A sprung plunger carries each suction cup of a gripper, and this sleeve guides it. The top of the holding block is z = 0.

- The block has a 12.05 mm bore, 16 mm deep, that is squeezed with about 1,900 N. The sleeve must rest on the block's top and come out upward.
- Plunger: a 5.95 mm rod with an 8.2 mm shoulder, which must be stopped at z = -5 at full stroke. Its head then lies at z = 7.5.
- Spring: 10 mm outside diameter, its lower end at z = -5.
- Two oiled acetal bushes, 8 mm outside and 12 mm long, carry the rod. They are sold 0.04 mm oversize for pressing in.
- A 9 mm washer on the rod's tail meets the lower bush at z = -30 when the plunger is out.
- Clamping must not pinch the rod.
- 1,200 a year.

Everything here is concentric, so I turn the sleeve from 6061 bar. A 16 mm flange, 3 mm thick, rests on the block and stays below the plunger's head. The body under it is 12 mm across, to suit the clamp.

The spring stands in a well 10.4 mm wide, which leaves little wall. I relieve the outside there to 11.8 mm, so the clamp misses that thin part and grips the 2 mm wall lower down. At the well's floor a lip 1 mm thick, with a 6.5 mm bore, lets the rod through and stops the shoulder.

Both bushes sit end to end in one 8 mm reamed seat, so they line up and guide the rod over 24 mm. The seat is masked during anodising to keep the press fit. Below the clamp the outside drops to 10.5 mm, which saves mass and still leaves 1.25 mm round the bushes.

CAD program (CadQuery, mm):

```python
"""Stem guide: the spring's well, a lip that ends the stroke, and the seat of the bushes.

Its top face lies at z = 0 here, 3 above the block's top, so each z is 3 less than in the brief.
"""

import cadquery as cq

REAM_STOCK, REAM_RUN_OUT = 0.2, 0.6
LEAD_IN = 0.4
EDGE = 0.5
TUBE_D = 12  # the same kind of block also clamps tubes of this size
GUIDE_FLANGE_D, GUIDE_FLANGE_T = 16, 3
GUIDE_D = TUBE_D
BODY_L, TAIL_D = 20, 10.5  # below the clamp it is turned down
WELL_D = 10.4
WELL_DEPTH = 8
RELIEF_D = 11.8  # round the thin wall of the well, so that the clamp grips only the 2 thick wall below it
LIP_BORE, LIP_T = 6.5, 1
BUSH_D, BUSH_L, BUSH_COUNT = 8, 12, 2
BUSH_SEAT_L = BUSH_COUNT * BUSH_L
GUIDE_L = WELL_DEPTH + LIP_T + BUSH_SEAT_L

guide = (
    cq.Workplane("XY")
    .circle(GUIDE_FLANGE_D / 2)
    .extrude(-GUIDE_FLANGE_T)
    .edges(">Z")
    .chamfer(EDGE)
    .faces("<Z")
    .workplane()
    .circle(GUIDE_D / 2)
    .extrude(BODY_L - GUIDE_FLANGE_T)
    .edges("<Z")
    .chamfer(LEAD_IN)
    .faces("<Z")
    .workplane()
    .circle(TAIL_D / 2)
    .extrude(GUIDE_L - BODY_L)
    .edges("<Z")
    .chamfer(LEAD_IN)
)
guide = (
    guide.faces(">Z")
    .workplane(offset=-GUIDE_FLANGE_T)
    .circle(GUIDE_FLANGE_D / 2)
    .circle(RELIEF_D / 2)
    .cutBlind(GUIDE_FLANGE_T - WELL_DEPTH)
)
guide = (
    guide.faces(">Z")
    .workplane()
    .hole(LIP_BORE)
    .faces(">Z")
    .workplane()
    .cskHole(WELL_D, WELL_D + 2 * LEAD_IN, 90, WELL_DEPTH)
    .faces("<Z")
    .workplane()
    .hole(BUSH_D - REAM_STOCK, BUSH_SEAT_L)
    .faces("<Z")
    .workplane()
    .cskHole(BUSH_D, BUSH_D + 2 * LEAD_IN, 90, BUSH_SEAT_L - REAM_RUN_OUT)
)

result = guide
```
